- This part is the substrate and back gate for laboratory test transistors.
- Chucks and cassettes take it to SEMI M1: 100 ± 0.5 mm diameter and 0.525 ± 0.02 mm thick.
- Aligners read two flats, 32.5 ± 2.5 mm and 18 ± 2 mm long, at 90° to each other. They mark p-type (100) material.
- In its carrier it rests on its rim on a slope of about 13°, and a spring presses on the opposite rim with 4.5 N.
- Tweezers grip it at the long flat. The rim must not chip or shed particles.
- One face must be mirror-smooth for circuits. Both faces are later oxidised near 1000 °C.
- The same shape is also needed oversize, as the blank before finishing.
- 100,000 a year.

The standard settles diameter, thickness and flats, which leaves the rim and the route to size. The material is boron-doped single-crystal silicon, which conducts as a gate and withstands the oxidation heat.

The crystal is ground round, given its flats and sliced. Lapping, etching and polishing then remove the saw damage. One stock allowance enlarges the round rim and both faces; the flats stay in place. About 0.095 mm a face gives a 0.715 mm slice.

Silicon is brittle, and carrier, spring and tweezers all bear on the rim. Both edges are therefore rounded to 0.25 mm, along the flats as well. On 0.525 mm of thickness that leaves a band only 0.025 mm wide between the two radii, with no sharp edge where the rim meets the faces.

The flats lie 47.3 and 49.2 mm from the centre, which gives their 32.5 and 18 mm lengths on a 50 mm radius.

The part in FreeCAD (millimetres):

```python
"""Wafer. stock: what the sawn slice has on its faces and rim for lapping, etching and polishing."""

import FreeCAD as App
import Part
from FreeCAD import Vector
from math import sqrt

WAFER_R = 50
WAFER_T = 0.525
WAFER_EDGE = 0.25  # radius of the rim
PRIMARY_FLAT, SECONDARY_FLAT = 32.5, 18
OUTER_R = 55.5
stock = 0

flats = tuple(sqrt(WAFER_R**2 - (length / 2)**2) for length in (SECONDARY_FLAT, PRIMARY_FLAT))
thickness = WAFER_T + 2 * stock
wafer = Part.makeCylinder(WAFER_R + stock, thickness, Vector(0, 0, -stock))
corner = Vector(flats[0] - 2 * OUTER_R, flats[1] - 2 * OUTER_R, -stock)
wafer = wafer.common(Part.makeBox(2 * OUTER_R, 2 * OUTER_R, thickness, corner)).Solids[0]
rim = [e for e in wafer.Edges if e.BoundBox.ZLength < thickness / 2]
wafer = wafer.makeFillet(WAFER_EDGE + stock, rim)

result = wafer
Part.show(result)
```
